This is the sliding front leg of a trolley that carries 200 kg of glass. All positions are forward of the rear end of its guide, with the leg fully out.

The guide is a square tube, 41 mm inside and 295 mm long. At the front the leg meets the rear face of a 40 mm square crossbar at 685. The castors, to either side under a flat beam welded on top of crossbar and leg, push up with at most 2.7 kN, at 741 when they point forward.

A 10 mm lock pin enters the guide from the left at 23. It must hold the leg fully out, 260 mm in and 290 mm in, where a block welded on top of the leg meets the guide's front end. Behind the guide a heel piece slips over the leg and is held by a 10 mm cross pin at −25.

It slides bare on site, in rain and grit. Yearly need: 150.

Bending at the mouth of the guide sizes the leg: 2.7 kN × 446 mm = 1,204 N m. A 40 × 40 × 3 S355 tube has 4.66 cm³, so it sees about 258 MPa against a yield of 355. It also fits the guide with 0.5 mm on each side.

The tube is sawn to 735 mm, from the crossbar's face to 25 mm behind the heel's pin. Three 11 mm lock holes lie 73, 333 and 363 mm from the rear end, which gives the 260 and 290 mm settings. They are drilled in the left wall only, at mid-height, where bending stress is lowest; this matters because two of them sit close to the guide's mouth when the leg is out. The heel's pin has a 10.2 mm hole through both walls.

It is zinc-plated, since paint would scrape off in the guide.

The model, in FreeCAD:

```python
"""Leg, along z from its own rear end, which lies 50 mm behind the guide's when fully out; -x is left and -y up.

The named positions count forward from the wheels' axle, 85 mm ahead of the guide's rear end.
"""

import FreeCAD as App
import Part
from FreeCAD import Vector

BEAM = (40, 40, 3)  # width, depth, wall
BEAM_HALF = BEAM[0] / 2
LOCK_HOLE = 11
CASTOR_Y = 620
LEG_BACK = -135
LEG_SLEEVE_BACK = -85
LEG_LOCK_Y = -62
GLASS_Y = 405
CASTOR_BEAM = (400, 90, 5)
LEG_FLUSH, PANE_ROOM = CASTOR_Y + CASTOR_BEAM[1] / 2 - GLASS_Y, 30
LEG_TRAVEL = LEG_FLUSH + PANE_ROOM  # a block stops the leg where a pane passes the castor beam on its way to the floor
LEG_LOCKS = (0, LEG_FLUSH, LEG_TRAVEL)  # out, with the castor beam flush with the glass, and right in
HEEL_BOLT = 25
X = Vector(1, 0, 0)


def bore(part, start, way, d, depth):
    """The part with a round hole in it, from start along way."""
    return part.cut(Part.makeCylinder(d / 2, depth, Vector(*start), way))


def rounded_bar(width, depth, radius, length):
    """A bar along z, centred on the axis, with its long edges rounded."""
    bar = Part.makeBox(width, depth, length, Vector(-width / 2, -depth / 2, 0))
    return bar.makeFillet(radius, [e for e in bar.Edges if e.BoundBox.ZLength > length / 2])


def hollow_beam(width, depth, wall, length):
    outside = rounded_bar(width, depth, 2 * wall, length)
    inside = rounded_bar(width - 2 * wall, depth - 2 * wall, wall, length)
    return outside.cut(inside)


leg = hollow_beam(*BEAM, CASTOR_Y - BEAM_HALF - LEG_BACK)
for drawn_in in LEG_LOCKS:
    leg = bore(leg, (0, 0, LEG_LOCK_Y + drawn_in - LEG_BACK), -X, LOCK_HOLE, BEAM[0])
leg = bore(leg, (-BEAM[0], 0, LEG_SLEEVE_BACK - HEEL_BOLT - LEG_BACK), X, 10.2, 2 * BEAM[0])

result = leg
Part.show(result)
```
